- Lower half of a hollow wing on the left front corner of a sweeper's roof. It carries a downward-looking dome lidar.
- Datum: the lidar's axis and mounting face. Seen from above, the wing runs from its tip back to the roof at 140° from the machine's left.
- Lidar: 0.64 kg, 98 mm across, below the face; 22 mm stem upward; two M4 screws from below, 44 mm each side of the axis, along the wing, set its heading. They hold in bonding nuts on the floor: 5.3 mm barrel, 12 mm flange.
- Upper half: bonded on a plane 52 mm above the face at the axis, rising 1 in 5 toward the roof.
- Marker lamp on the tip, 23 mm up: 7.8 mm stem.
- Roof corner: bonded to its given surface. Keep 5 mm from the panels below it.
- Visor: stay outboard of a line from 98 mm inboard at z = -24 to 187 mm at z = 70.
- Rain, sun, kerb shocks. 200 a year.

The lidar's heading and the bonded seam both need a repeatable shape with several exact faces, so this small shell is injection moulded in ABS and then painted. The lidar is light: at 5 g it pulls with 31 N, which a 3 mm wall carries.

The mould opens upward. The tip's wall leans 1.5° for release, and its plan corners have a 46 mm radius. The lower edges of the long sides have a radius of 9 mm outside and 6 mm inside, which keeps the wall even round the lidar. Toward the roof the sides lean more: 120 mm from the axis it is 28°, and the wall there is about 4 mm just above the floor. The inner corners at the tip have 1.5 mm.

A 22.3 mm hole centres the lidar's stem, and two 5.4 mm holes seat the barrels of the bonding nuts, which fix its heading. The plastic is fed through the floor 27 mm from the axis. The scar lies in a pocket 0.7 mm deep, which the lidar covers, so it can neither tilt the lidar nor be seen.

The lamp's 8 mm hole lies across the mould's pull and is drilled afterwards. Toward the roof the shell is cut to the given surface, less 0.1 mm for glue, and cut away at the visor.

The model, in FreeCAD:

```python
"""Left front wing tub, drawn in its place on the machine: x to the machine's left, y to its rear, z up from the road.
The lidar's axis meets its mounting face at FRONT_POD."""

import FreeCAD as App
import Part
from FreeCAD import Vector
import math

SIDES = (1, -1)
BOND = 0.1
HULL = [(60, 462, 436, 446, -772, 845), (440, 470, 446, 450, -797, 852), (820, 463, 430, 444, -769, 852), (1130, 450, 400, 433, -734, 848), (1440, 430, 358, 412, -690, 816)]
NOSE_SAG, TAIL_SAG, NOSE_R, TAIL_R = 85, 90, 135, 80
RIM_FRONT, RIM_REAR = (-730, 1196), (830, 1315)  # the roof's lower edge, y and z
RIM_TILT = math.degrees(math.atan2(RIM_REAR[1] - RIM_FRONT[1], RIM_REAR[0] - RIM_FRONT[0]))
CROWN = [(-800, 1246, 40), (-450, 1328, 44), (0, 1384, 42), (450, 1398, 35), (900, 1380, 24)]  # y, height, fall at x = 420
EAVES_R = 42
VISOR_LOW, VISOR_HIGH, VISOR_HALF, VISOR_TOP_HALF = 1112, 1205, 366, 292
FRONT_POD = (480, -742, 1136)
FRONT_ROWS = [(-62, 54, 56, 54, 58), (0, 54, 57, 63, 68), (60, 52, 62, 75, 82), (120, 38, 78, 90, 101), (185, 30, 90, 104, 119), (275, 30, 95, 116, 130)]
VISOR_RELIEF = [(250, VISOR_LOW), (VISOR_HALF + 16, VISOR_LOW), (VISOR_TOP_HALF + 1, VISOR_HIGH + 1), (250, VISOR_HIGH + 1)]
FRONT_WING = (FRONT_ROWS, 52, FRONT_POD, 140, VISOR_RELIEF)
WING_TIP, WING_TIP_R, WING_EDGE, WING_WALL, WING_SLOPE, DRAFT, TIP_LAMP_Z = 56, 46, 9, 3, 0.2, 1.5, 23


def line(a, b):
    return Part.LineSegment(a, b).toShape()


def arc(a, b, c):
    return Part.Arc(a, b, c).toShape()


def smooth_loft(wires):
    return Part.makeLoft(wires, True, False, False, 8)


def rounded_corner(first, second, corner, radius, inset):
    """Start, middle and end of the fillet where two circles of the plan meet."""
    r1, r2 = first.Radius - radius, second.Radius - radius
    u = second.Center - first.Center
    apart = u.Length
    u.normalize()
    along = (r1 ** 2 - r2 ** 2 + apart ** 2) / (2 * apart)
    across = math.sqrt(r1 ** 2 - along ** 2)
    centres = [first.Center + u * along + Vector(-u.y, u.x, 0) * (s * across) for s in SIDES]
    centre = min(centres, key=lambda c: (c - corner).Length)
    a = (centre - first.Center).normalize()
    b = (centre - second.Center).normalize()
    middle = (a + b).normalize()
    return [centre + d * (radius - inset) for d in (a, middle, b)]


def plan(z, half, nose, tail, front, rear, inset):
    y0, y1 = front + NOSE_SAG, rear - TAIL_SAG
    nose_corner, tail_corner, widest = Vector(nose, y0, z), Vector(tail, y1, z), Vector(half, 100, z)
    front_circle = Part.Circle(Vector(-nose, y0, z), Vector(0, front, z), nose_corner)
    side_circle = Part.Circle(nose_corner, widest, tail_corner)
    rear_circle = Part.Circle(tail_corner, Vector(0, rear, z), Vector(-tail, y1, z))
    n = rounded_corner(front_circle, side_circle, nose_corner, NOSE_R, inset)
    t = rounded_corner(side_circle, rear_circle, tail_corner, TAIL_R, inset)
    side = side_circle.Center + (widest - side_circle.Center).normalize() * (side_circle.Radius - inset)

    def across(p):
        return Vector(-p.x, p.y, p.z)

    return Part.Wire([
        arc(across(n[0]), Vector(0, front + inset, z), n[0]),
        arc(*n),
        arc(n[2], side, t[0]),
        arc(*t),
        arc(t[2], Vector(0, rear - inset, z), across(t[2])),
        arc(across(t[2]), across(t[1]), across(t[0])),
        arc(across(t[0]), across(side), across(n[2])),
        arc(across(n[2]), across(n[1]), across(n[0])),
    ])


def hull(inset=0):
    """The body's outer form, or the same form so far further in."""
    return smooth_loft([plan(*row, inset) for row in HULL])


def vault(inset=0):
    sections = []
    for y, high, fall in CROWN:
        edge = high - inset - fall * (480 / 420) ** 2
        left, right = Vector(-480, y, edge), Vector(480, y, edge)
        low_right, low_left = Vector(480, y, 1100), Vector(-480, y, 1100)
        sections.append(Part.Wire([
            arc(left, Vector(0, y, high - inset), right),
            line(right, low_right),
            line(low_right, low_left),
            line(low_left, left),
        ]))
    return smooth_loft(sections)


def roof_form(inset=0):
    """The crowned roof with its eaves, solid down to below its rim."""
    crown = vault(inset).common(hull(inset)).Solids[0]
    top = max(crown.Faces, key=lambda f: f.CenterOfMass.z)
    return crown.makeFillet(EAVES_R - inset, top.Edges)


SENSOR_HOLE = 22.3
POD_SCREWS = [(s * 44, 0) for s in SIDES]
RIM_PLANE = App.Placement(Vector(0, *RIM_FRONT), App.Rotation(Vector(1, 0, 0), RIM_TILT))


def wing_at(wing):
    return App.Placement(Vector(*wing[2]), App.Rotation(Vector(0, 0, 1), wing[3]))


def wing_form(wing, inset=0):
    """The form of a wing's tub, along x from its pod; it runs on past the seam."""
    rows, seam = wing[:2]
    sections, past = [], 12 + inset
    for along, below, above, shoulder, crest in rows:
        z, wide = seam + WING_SLOPE * along, above - inset
        flare = wide + (above - below) * past / z
        low, top, r = below - inset, z + past, WING_EDGE - inset
        lean = math.atan2(top - inset, flare - low)
        t = r * math.tan(lean / 2)
        profile = [
            (flare, top),
            (low + t * math.cos(lean), inset + t * math.sin(lean)),
            (low - t + r * math.sin(lean / 2), inset + r - r * math.cos(lean / 2)),
            (low - t, inset),
        ]
        a = [Vector(along, -y, h) for y, h in profile]
        b = [Vector(along, y, h) for y, h in profile]
        sections.append(Part.Wire([
            line(a[0], a[1]),
            arc(a[1], a[2], a[3]),
            line(a[3], b[3]),
            arc(b[3], b[2], b[1]),
            line(b[1], b[0]),
            line(b[0], a[0]),
        ]))

    ends = []
    cx, cy = WING_TIP_R - WING_TIP, WING_TIP + 5 - WING_TIP_R  # centres of the tip's corners
    for z in (-10, 170):
        shrink = inset - (z - seam + WING_SLOPE * WING_TIP) * math.tan(math.radians(DRAFT))
        r = WING_TIP_R - shrink
        d = r * math.sqrt(0.5)
        ends.append(Part.Wire([
            line(Vector(300, -cy - r, z), Vector(300, cy + r, z)),
            line(Vector(300, cy + r, z), Vector(cx, cy + r, z)),
            arc(Vector(cx, cy + r, z), Vector(cx - d, cy + d, z), Vector(cx - r, cy, z)),
            line(Vector(cx - r, cy, z), Vector(cx - r, -cy, z)),
            arc(Vector(cx - r, -cy, z), Vector(cx - d, -cy - d, z), Vector(cx, -cy - r, z)),
            line(Vector(cx, -cy - r, z), Vector(300, -cy - r, z)),
        ]))
    tip = Part.makeLoft(ends, True, True)
    tip = tip.fuse(Part.makeBox(400, 300, 180, Vector(15, -150, -10))).removeSplitter()

    form = smooth_loft(sections).common(tip).Solids[0]
    if inset:
        # the rim of the tip's wall, without the upright lines where its flat meets its corners
        rim = [e for e in form.Edges
               if e.CenterOfMass.x < 0 and abs(abs(e.CenterOfMass.y) - cy) > 1]
        form = form.makeFillet(inset / 2, rim)
    return form


GATE_ALONG, GATE_D, GATE_DEEP = 27, 9, 0.7  # a pocket under the tub's floor keeps the gate's scar off the sensor


def wing_tub(wing):
    """A wing saddles a corner of the roof, and its tub carries a dome sensor."""
    seam, relief = wing[1], wing[4]
    tub = wing_form(wing).cut(wing_form(wing, WING_WALL))

    above_seam = Part.makeBox(800, 400, 200, Vector(-400, -200, 0))
    above_seam.Placement = App.Placement(
        Vector(0, 0, seam), App.Rotation(Vector(0, 1, 0), -math.degrees(math.atan(WING_SLOPE))))
    tub = tub.cut(above_seam)

    tub = tub.cut(drill(SENSOR_HOLE, Vector(0, 0, 0)))
    for x, y in POD_SCREWS:
        tub = tub.cut(drill(5.4, Vector(x, y, 0)))
    tub = tub.cut(Part.makeCone(GATE_D / 2, GATE_D / 2 - GATE_DEEP, GATE_DEEP, Vector(GATE_ALONG, 0, 0)))

    lean = math.tan(math.radians(DRAFT))
    back = (seam - WING_SLOPE * WING_TIP - TIP_LAMP_Z) * lean
    tub = tub.cut(drill(8, Vector(back - WING_TIP, 0, TIP_LAMP_Z), Vector(-1, 0, -lean)))

    tub = tub.transformed(wing_at(wing).toMatrix())
    tub = tub.cut(roof_form(-BOND))

    above_rim = Part.makeBox(1200, 2400, 600, Vector(-600, -400, 2))
    above_rim.Placement = RIM_PLANE
    tub = tub.cut(hull(-5).cut(above_rim))

    points = [Vector(x, -600, z) for x, z in relief]
    visor = Part.Face(Part.makePolygon(points + points[:1])).extrude(Vector(0, -400, 0))
    tub = tub.cut(visor)
    return max(tub.Solids, key=lambda solid: solid.Volume)


def drill(d, place, axis=Vector(0, 0, 1)):
    """A hole through a wall at the place."""
    axis = Vector(axis).normalize()
    return Part.makeCylinder(d / 2, 16, place - axis * 8, axis)


result = wing_tub(FRONT_WING)
Part.show(result)
```
